- Carries torque from a hub to a toothed ring on a track's drive wheel. Each wheel has two such discs, 302 mm apart, and the teeth of both rings must be in line.
- Hub: 109.8 mm spigot, flange 170 mm across, six M10 bolts on a 144 mm circle.
- A 115 × 2 mm tube joins the two discs, standing on their facing sides round the spigot.
- Ring: 10 mm thick, bore 392.3 mm, with one notch in the bore, 12.3 mm wide and 5 deep, in line with a tooth.
- Load: at worst the whole 920 N·m through one disc.
- Mud gathers between the discs and must get out.
- The wheel has to run true after all its joints are made. 240 a year.

A flat plate is enough, as the torque acts in its plane: 6 mm S355, laser-cut. At 240 a year, cutting windows costs only laser time.

The disc is 392 mm across and drops into the ring with 0.3 mm of play. A key 12 mm wide, standing 5 mm proud, enters the ring's notch. It has the same place in every disc, so both rings of a wheel come out in phase, provided that both discs lie the same way round. With one turned over, the bolt holes still line up, but its teeth are 2.9° out, or 11 mm. The disc as drawn has no mark against this: the laser must etch one face, and both marks of a wheel must point towards the hull. Each ring lies flush with its disc's facing side, so one disc is welded mark up and the other mark down.

Windows between radii of 93 and 181 mm let the mud fall out. They start 8 mm outside the hub's flange and leave a 15 mm rim to weld to. Five spokes of 44 mm remain, with five 26 mm ribs between them, each with an eye. The spokes alone would do: 920 N·m at the rim is 0.94 kN each, or about 50 MPa at their inner ends, even with no help from the rim's stiffness.

Six 10.5 mm holes fit the bolts closely. Welding pulls the plate, so the 110 mm hub seat has to be milled afterwards for the wheel to run true. A seat cut at its finished size would leave nothing to mill, so the laser cuts it to 106 mm, as the program draws it, and leaves 2 mm all round. Once the rings and the tube are welded, both seats are milled to 110 mm, centred on the teeth.

CAD program (CadQuery, mm):

```python
"""Drive web."""

import math
import cadquery as cq

HULL = 3
PLATE = 6
CLOSE_10 = 10.5  # fine clearance hole
PITCH, LINKS = 58.34, 100
SHOE_H = 30
FIRST_PIN_X = 1030
DRIVE, IDLER = (0, 500), (2130, 558)
TEETH = 24
WEB_R = 196
WEB_KEY = (12, 5)  # width and height: it sets a wheel's two rings in phase, and lies under the weld
PITCH_R = PITCH / 2 / math.sin(math.pi / TEETH)
SPOKES, SPOKE_W, WINDOW_IN, WINDOW_OUT = 5, 44, 93, 181
EYE_AT, EYE_D, EYE_HOLE, RIB_W = 145, 56, 29, 26
WHEEL_TURN = 77
DRIVE_SPOKE = 61
HUB_BORE = 110  # milled once the rings and the tube are welded
SEAT_STOCK = 2  # the laser leaves it all round the hub seat, for milling
HUB_PCD = 144
HUB_BOLTS = 6
PIVOT_X, PIVOT_Z = (848, 1762), 425
WHEEL_D = 230
BOGIE_PIN, BOGIE_HALF = (-284, SHOE_H + WHEEL_D / 2 - PIVOT_Z), 203
ROLLER_X = (606, 1551)
ROLLER_Z = 650
ROLLER_D = 120
CHAIN_PITCH = 15.875
CHAIN_LINKS = 90
PINION_TEETH = 15
CHAIN_TEETH = 75
CHAIN_RISE = 4


def turn(angle):
    return complex(math.cos(angle), math.sin(angle))


def phase(p):
    return math.atan2(p.imag, p.real)


def polar(r, degrees):
    return r * turn(math.radians(degrees))


def chain_radius(teeth):
    return CHAIN_PITCH / 2 / math.sin(math.pi / teeth)


def chain_centres():
    """The distance between the axes at which the drive chain is taut."""
    c = 300
    for _ in range(20):
        a = math.asin((chain_radius(CHAIN_TEETH) - chain_radius(PINION_TEETH)) / c)
        links = 2 * c * math.cos(a) / CHAIN_PITCH + CHAIN_TEETH * (0.5 + a / math.pi) + PINION_TEETH * (0.5 - a / math.pi)
        c += (CHAIN_LINKS - links) * CHAIN_PITCH / 2
    return c


CHAIN_C = chain_centres()
CHAIN_SLOPE = math.degrees(math.asin((chain_radius(CHAIN_TEETH) - chain_radius(PINION_TEETH)) / CHAIN_C))


def drive_chain_pins():
    """The drive chain's pins about the drive axle, clockwise from the top of the chain wheel."""
    big, small, a = chain_radius(CHAIN_TEETH), chain_radius(PINION_TEETH), CHAIN_SLOPE
    run, wrap = CHAIN_C * math.cos(math.radians(a)) / CHAIN_PITCH, PINION_TEETH * (0.5 - a / 180)
    pins = []
    for s in range(CHAIN_LINKS):
        if s < run:
            pins.append(polar(big, 90 - a) + polar(s * CHAIN_PITCH, -a))
        elif s < run + wrap:
            pins.append(CHAIN_C + polar(small, 90 - a - (s - run) * 360 / PINION_TEETH))
        elif s < 2 * run + wrap:
            pins.append(CHAIN_C + polar(small, a - 90) - polar((s - run - wrap) * CHAIN_PITCH, a))
        else:
            pins.append(polar(big, a - 90 - (s - 2 * run - wrap) * 360 / CHAIN_TEETH))
    return [p * polar(1, CHAIN_RISE) for p in pins]


def track_half(way, wheel, toothed, roller):
    """Track pins from the middle of the ground run, past a road wheel, round a toothed wheel and over a carrier roller."""
    def tangent(p, centre, r):
        return (centre - p) / abs(centre - p) * turn(-way * math.asin(min(r / abs(centre - p), 1)))

    pins, over = [complex(FIRST_PIN_X, SHOE_H)], ROLLER_D / 2 + HULL
    while way * (pins[-1] - wheel).real < 0:
        pins.append(pins[-1] + way * PITCH)
    while abs(pins[-1] - toothed) > math.hypot(PITCH_R, PITCH):
        heading = tangent(pins[-1], toothed, PITCH_R)
        if abs(pins[-1] - wheel) < math.hypot(WHEEL_D / 2, PITCH):
            heading = min(heading, tangent(pins[-1], wheel, WHEEL_D / 2), key=lambda h: abs(phase(way * h)))
        pins.append(pins[-1] + PITCH * heading)
    while True:
        p = pins[-1] - toothed
        q = p / abs(p) * PITCH_R * turn(way * math.acos((abs(p) ** 2 + PITCH_R ** 2 - PITCH ** 2) / (2 * abs(p) * PITCH_R)))
        if p.imag > PITCH_R / 2 and way * (tangent(pins[-1], roller, over) / (q - p)).imag < 0:
            break
        pins.append(toothed + q)
    while way * (pins[-1] - roller).real > 0:
        pins.append(pins[-1] + PITCH * tangent(pins[-1], roller, over))
    return pins


def track_pins():
    """All pins of a track; its slack hangs between the carrier rollers."""
    axle = complex(BOGIE_PIN[0], PIVOT_Z + BOGIE_PIN[1])
    front = track_half(1, axle + PIVOT_X[1] + BOGIE_HALF, complex(*IDLER), complex(ROLLER_X[1], ROLLER_Z))
    rear = track_half(-1, axle + PIVOT_X[0] - BOGIE_HALF, complex(*DRIVE), complex(ROLLER_X[0], ROLLER_Z))
    count, span = LINKS + 2 - len(front) - len(rear), rear[-1] - front[-1]
    kink = math.sqrt(24 * (1 - abs(span) / (count * PITCH)) / (count ** 2 - 1))
    for k in range(count - 1):
        front.append(front[-1] + PITCH * span / abs(span) * turn(kink * ((count - 1) / 2 - k)))
    return front + rear[:0:-1]


def gap_angle(pins, centre, radius):
    """The angle of a tooth gap in which a roller lies."""
    return math.degrees(phase(min((p - complex(*centre) for p in pins), key=lambda p: abs(abs(p) - radius))))


RING_TURN = {at[0]: gap_angle(track_pins(), at, PITCH_R) for at in (DRIVE, IDLER)}
CHAIN_PINS = [p + complex(*DRIVE) for p in drive_chain_pins()]
HUB_TURN = {DRIVE[0]: WHEEL_TURN + math.remainder(gap_angle(CHAIN_PINS, DRIVE, chain_radius(CHAIN_TEETH)) - WHEEL_TURN, 360 / CHAIN_TEETH), IDLER[0]: WHEEL_TURN}
wheel = DRIVE
spoke_angle = DRIVE_SPOKE
eyes = True

windows = (
    cq.Workplane("XY")
    .circle(WINDOW_OUT)
    .circle(WINDOW_IN)
    .extrude(PLATE)
    .polarArray(EYE_AT, 0, 360, SPOKES)
    .rect(WEB_R, SPOKE_W)
    .cutBlind(PLATE)
)
if eyes:
    windows = (
        windows
        .polarArray(EYE_AT, 180 / SPOKES, 360, SPOKES)
        .rect(WEB_R, RIB_W)
        .cutBlind(PLATE)
        .polarArray(EYE_AT, 180 / SPOKES, 360, SPOKES)
        .circle(EYE_D / 2)
        .cutBlind(PLATE)
    )
windows = windows.edges("|Z").fillet(4 if eyes else 16).rotate((0, 0, 0), (0, 0, 1), spoke_angle)

key = (
    cq.Workplane("XY")
    .box(2 * WEB_KEY[1], WEB_KEY[0], PLATE, centered=(True, True, False))
    .edges("|Z")
    .fillet(2)
    .translate((WEB_R, 0, 0))
    .rotate((0, 0, 0), (0, 0, 1), RING_TURN[wheel[0]] - HUB_TURN[wheel[0]] + 180 / TEETH)
)

plate = (
    cq.Workplane("XY")
    .circle(WEB_R)
    .circle(HUB_BORE / 2 - SEAT_STOCK)
    .extrude(PLATE)
    .union(key)
    .cut(windows)
    .polarArray(HUB_PCD / 2, 0, 360, HUB_BOLTS)
    .circle(CLOSE_10 / 2)
    .cutBlind(PLATE)
)
if eyes:
    plate = (
        plate
        .polarArray(EYE_AT, spoke_angle + 180 / SPOKES, 360, SPOKES)
        .circle(EYE_HOLE / 2)
        .cutBlind(PLATE)
    )

result = plate
```
